This piece mounts a push-to-reset breaker on the front of a battery box and covers the joint between tub and lid. Use the breaker's axis, where it meets the tub's front plane, as datum.

The joint runs across 6 mm below the axis. Above it the lid's face leans back by 7.7 degrees. The front is flat from 84 mm left to 34 mm right of the axis. Two 2.9 × 9.5 mm screws come from inside the tub, 14 mm below the axis, at 59 and 27 mm to the left.

The breaker has an M12 × 1 neck 8 mm long, a body of 29 × 14 mm behind it, and a round nut 16 mm across and 3 mm thick. A thumb resets it. Its body passes through the box's front where notches in the edges of tub and lid meet. Together they are up to 32 mm wide, centred on the axis, and reach from 15 mm below it to 9 mm above; the bezel must cover them. We build 12,000 boxes a year.

The bezel is a shallow injection-moulded ABS cap, 114 × 54 mm with round ends. That just fits the 118 mm of flat front. Its back edge follows both faces of the box, bent at the joint, so it closes without a gap over tub and lid.

It is screwed to the tub alone, and the lid can come off without it. Both screws enter bosses from inside, so the front shows none.

The breaker goes in from behind through a 12.4 mm hole. There the wall is 2.2 mm thick, which leaves 5.8 mm of its neck for the 3 mm nut. The nut sits in a round well, 24 mm wide at its floor, below the 9 mm high front face. Only the button and the last 1.8 mm of the neck stand out, where a thumb finds them.

A recess 1 mm deep frames the front.

CAD program (FreeCAD, mm):

```python
"""Battery bezel. The origin lies on the tub's front plane, 25 mm left of the breaker's axis; x runs right, y up and z out of the box."""

import FreeCAD as App
import Part
from FreeCAD import Vector
from math import atan2, radians, sin, tan

BOX_SEAM_Z = 166
BEZEL_Z, BREAKER_X, BEZEL_SCREWS, BEZEL_H = 172, 25, [(-34, -14), (-2, -14)], 9
BREAKER_SEAT = BEZEL_H - 6.2


def rounded(points, radii, z):
    """A closed outline at a height, with a radius for each corner."""
    corners = [Vector(x, y, z) for x, y in points]
    arcs = []
    for i, (corner, radius) in enumerate(zip(corners, radii)):
        back = (corners[i - 1] - corner).normalize()
        ahead = (corners[(i + 1) % len(corners)] - corner).normalize()
        half = back.getAngle(ahead) / 2
        reach = radius / tan(half)
        middle = (back + ahead).normalize() * (radius / sin(half) - radius)
        arcs.append((corner + back * reach, corner + middle, corner + ahead * reach))
    edges = []
    for i, (start, middle, end) in enumerate(arcs):
        edges.append(Part.Arc(start, middle, end).toShape())
        edges.append(Part.LineSegment(end, arcs[(i + 1) % len(arcs)][0]).toShape())
    return Part.Wire(edges)


def plan(z, by):
    """The bezel's outline at a height, moved inward."""
    x, y = 114 / 2 - by, 54 / 2 - by
    return rounded([(-x, -y), (x, -y), (x, y), (-x, y)], [26 - by] * 4, z)


def window(z, by):
    """The recess's outline at a height, moved inward."""
    shift = by * tan(atan2(9, 6) / 2)  # of the slanted sides, along x
    x0, x1, x2, x3 = -47 + by, -24 + shift, -18 + shift, 46 - by
    y1, y2 = 10 - by, 19 - by
    points = [(x0, -y1), (x1, -y1), (x2, -y2), (x3, -y2), (x3, y2), (x2, y2), (x1, y1), (x0, y1)]
    radii = [9 - by, 4 + by, 4 - by, 18 - by]
    return rounded(points, radii + radii[::-1], z)


fold = BOX_SEAM_Z - BEZEL_Z

skin = Part.makeLoft([plan(-8, 0), plan(BEZEL_H - 2, 1), plan(BEZEL_H, 3)], True, True)
recess = Part.makeLoft([window(BEZEL_H - 1, 1.1 * tan(radians(20))), window(BEZEL_H + 0.1, 0)], True, True)
well = Part.makeCone(12, 13, 4, Vector(BREAKER_X, 0, BREAKER_SEAT + 2.2))  # well round the button
skin = skin.cut(recess).cut(well)

# the room inside, less the screw posts and the breaker's seat
room = Part.makeLoft([plan(-9, 2.5), plan(BEZEL_H - 3.2, 3.5)], True, True)
for x, y in BEZEL_SCREWS:
    room = room.cut(Part.makeCone(3, 3.15, 7, Vector(x, y, 0)))
seat = Part.makeCone(14, 15, 4, Vector(BREAKER_X, 0, BREAKER_SEAT))
room = room.cut(seat)

# the folded underside, a side outline (y, z) that runs along x
outline = [(-100, -100), (-100, 0), (fold, 0), (100, (fold - 100) * 0.135), (100, -100)]
side = Part.makePolygon([Vector(-200, y, z) for y, z in outline + outline[:1]])
underside = Part.Face(side).extrude(Vector(400, 0, 0))

result = skin.cut(room).cut(underside)
for x, y in BEZEL_SCREWS:
    result = result.cut(Part.makeCylinder(2.3 / 2, 8.2, Vector(x, y, -1)))
breaker_hole = Part.makeCylinder(12.4 / 2, 12, Vector(BREAKER_X, 0, 0))

result = result.cut(breaker_hole).removeSplitter()
Part.show(result)
```
